Between the bow and tail housings of an underwater vehicle, both 180 mm in diameter, lies a thinner tube. This part covers one flank of that gap and carries the hull's outer line across it.

Take the bow housing's aft face as zero; the tail housing starts at +630. Aluminium formers with pads at 87 mm radius stand at +25, +321, +505 and +595. The first and last have M4 threads at 65 and 115 degrees from the top. A top and a belly cover end 42 mm to each side of the upright centre plane, with edges that reach in to 70.5 mm above and below the axis.

The space behind is flooded, so there is no pressure load, only knocks and handling. Temperature runs from -5 to 45 °C, in sun and salt water. We need 40 a year, for both flanks, and can't pay for hard moulds.

One shape, symmetrical above and below the axis, serves both flanks when it is turned half round. So a single raised tool makes all 40, vacuum-formed in ASA, which stands sunlight. The sheet is 4 mm thick, as it thins on the tool: 143 mm of its width stretch to 187 mm round the section, which leaves 4 × 143 / 187 = 3.1 mm on average.

The outside follows the 90 mm radius and the inside rests on the pads at 87. At a rounded crease, 42 degrees from top and bottom, the skin turns inwards as a lip that ends 0.5 mm from the neighbouring cover. The lip stiffens the long edge. It lies deep at the front and rises almost to the hull's circle over the last 188 mm.

ASA grows about 72 millionths per degree more than aluminium. From 20 °C to either limit that is 72e-6 × 570 × 25 = 1.0 mm between the screws. The aft holes are therefore round and the fore ones slots, with 1.5 mm of travel each way. At 628 mm long, the part leaves 1.5 mm free in front.

The model, in CadQuery:

```python
"""Side fairing. z runs aft from its front edge, 1.5 behind the bow housing's aft face, and y runs up; stations count from the nose tip, 310 ahead of that face."""

import math
import cadquery as cq

HULL_R = 90
BOW_STATION, TAIL_STATION = 220, 1030  # fin shafts
CLEAR = {3: 3.4, 4: 4.5, 5: 5.5}
HEAD = 2.24  # ISO 10642 head over its thread
SINK = 0.2  # how far countersunk heads lie under the face unless told; this part's lie flush
HOUSING_END = 90
TUBE_START, TUBE_END = BOW_STATION + HOUSING_END, TAIL_STATION - HOUSING_END
TUBE_LENGTH = TUBE_END - TUBE_START
END_FORMERS = (335, 905)
FAIRING_T, FAIRING_GAP = 3, 0.5
GROWTH, SLOT_WIDE = 1.5, 4.8  # each fairing is fixed at its aft screws and moves so far each way in slots at the others, for 36 degrees of warmth or cold
FAIRING_START, FAIRING_LENGTH = TUBE_START + GROWTH, TUBE_LENGTH - GROWTH - FAIRING_GAP
CREASE_CLOCK, CREASE_R, FADE_FROM = 42, 6, 440
LIP_DEEP, LIP_FADED = 71.5, 78.5  # height of the side fairing's rim, before and after the crease fades
KEEL_HALF = 42
SIDE_RIM = KEEL_HALF + FAIRING_GAP
SIDE_SCREWS = (65, 115)


def polar(clock, r):
    return r * math.sin(math.radians(clock)), r * math.cos(math.radians(clock))


def radial(clock, r=0, z=0):
    """A place on a round piece: its z points outwards, its x along the piece's axis."""
    return cq.Plane(origin=(*polar(clock, r), z), xDir=(0, 0, 1), normal=(*polar(clock, 1), 0))


def countersunk(body, place, d, depth, sink=SINK):
    return body.copyWorkplane(cq.Workplane(place)).cskHole(CLEAR[d], HEAD * d + 2 * sink, 90, depth)


def slotted(body, place):
    """A countersunk slot for M4, along the hull."""
    seat = cq.Workplane(place).transformed(rotate=(180, 0, 0))
    mouth = seat.slot2D(2 * GROWTH + HEAD * 4, HEAD * 4).extrude(HEAD * 2 - SLOT_WIDE / 2, taper=45)
    slot = seat.slot2D(2 * GROWTH + SLOT_WIDE, SLOT_WIDE).extrude(FAIRING_T + 2)
    return body.cut(mouth).cut(slot)


def side_outline(lip, inset):
    """What a side fairing encloses: the hull's circle between the creases, and lips that turn in from them. Points from the upper rim to the lower."""
    crease_x, crease_y = polar(CREASE_CLOCK, HULL_R)
    lean = math.degrees(math.atan((lip - crease_y) / (crease_x - SIDE_RIM)))  # clock the lip faces
    reach = HULL_R * math.cos(math.radians(CREASE_CLOCK - lean)) - CREASE_R
    bend = lean + math.degrees(math.acos(reach / (HULL_R - CREASE_R)))  # clock of the rounding's centre
    x, y = polar(bend, HULL_R - CREASE_R)

    upper = [(SIDE_RIM, lip - inset / math.cos(math.radians(lean)))]
    for clock in (lean, (lean + bend) / 2, bend):
        dx, dy = polar(clock, CREASE_R - inset)
        upper.append((x + dx, y + dy))
    return upper + [(HULL_R - inset, 0)] + [(px, -py) for px, py in reversed(upper)]


def side_section(z, lip):
    outer = side_outline(lip, 0)
    inner = side_outline(lip, FAIRING_T)[::-1]
    return (
        cq.Workplane("XY", origin=(0, 0, z))
        .moveTo(*outer[0])
        .lineTo(*outer[1])
        .threePointArc(outer[2], outer[3])
        .threePointArc(outer[4], outer[5])
        .threePointArc(outer[6], outer[7])
        .lineTo(*outer[8])
        .lineTo(*inner[0])
        .lineTo(*inner[1])
        .threePointArc(inner[2], inner[3])
        .threePointArc(inner[4], inner[5])
        .threePointArc(inner[6], inner[7])
        .lineTo(*inner[8])
        .close()
        .val()
    )


SIDE_ROWS = ((0, LIP_DEEP), (FADE_FROM, LIP_DEEP), (FAIRING_LENGTH, LIP_FADED))


def former_screws(body, clocks):
    """Slots over the fore former and holes over the aft one."""
    fore, aft = [[radial(clock, HULL_R, station - FAIRING_START) for clock in clocks] for station in END_FORMERS]
    for place in fore:
        body = slotted(body, place)
    for place in aft:
        body = countersunk(body, place, 4, 5, 0)
    return body


fairing = cq.Workplane(obj=cq.Solid.makeLoft([side_section(z, lip) for z, lip in SIDE_ROWS], True))
fairing = former_screws(fairing, SIDE_SCREWS)

result = fairing
```
